Four of these form the knee of a breaker's switching mechanism, two above the knee and two below. That makes 12,000 a year.

- One end turns on a 4 mm hardened knee pin, the other on a 3 mm steel pivot. The centres are 24.53 mm apart.
- On each side of the mechanism an upper and a lower link lie next to each other on the knee pin, in a gap of 2.85 mm between the pin's shoulder and the cradle's cheek. Both must turn freely.
- Load: about 110 N of compression in each, with a jolt at every closing.
- 5,000 operations, greased, indoors.
- One form should serve all four places.

Two links share 2.85 mm, so each is 1.2 mm thick; that leaves 0.45 mm of play for the pair. The outline is a plain slot shape, 8 mm wide with round ends, and it has no left or right hand. The same piece therefore fits above and below the knee.

The holes are 3.15 and 4.15 mm, 0.15 mm over their pivots. Beside the larger hole 1.9 mm of steel remains on each side. That is more than one thickness, as a compound die needs to pierce and blank in one stroke, which also keeps the centre distance constant.

DC01 is enough: 110 N over the 4.6 mm² beside the hole is 24 MPa, and bearing on the 3 mm pivot is 31 MPa. The margin is left for the jolt. The links are tumbled and zinc plated.

The part in build123d (millimetres):

```python
"""Link."""

from math import cos, dist, radians
from build123d import *

ADD = Mode.ADD
CUT = Mode.SUBTRACT
LINK_TOP = (-8.3, 61.5)
LINK_FOOT = (10, 16)
OVER_CENTRE = 1.5
LINK_T = 1.2
LINK = dist(LINK_TOP, LINK_FOOT) / 2 / cos(radians(OVER_CENTRE))
KNEE_D = 4


def rod(points, d, lo, hi, mode=ADD, plane=Plane.XY):
    with BuildSketch(plane.offset(lo)) as plan, Locations(*points):
        Circle(d / 2)
    extrude(plan.sketch, hi - lo, dir=plane.z_dir, mode=mode)


def holes(points, d, plane=Plane.XY):
    rod(points, d, -500, 500, CUT, plane)


O = [(0, 0)]

with BuildPart() as p:
    with BuildSketch(), Locations((LINK / 2, 0)):
        SlotCenterToCenter(LINK, 8)
    extrude(amount=LINK_T / 2, both=True)
    holes(O, 3.15)
    holes([(LINK, 0)], KNEE_D + 0.15)

result = p.part
```
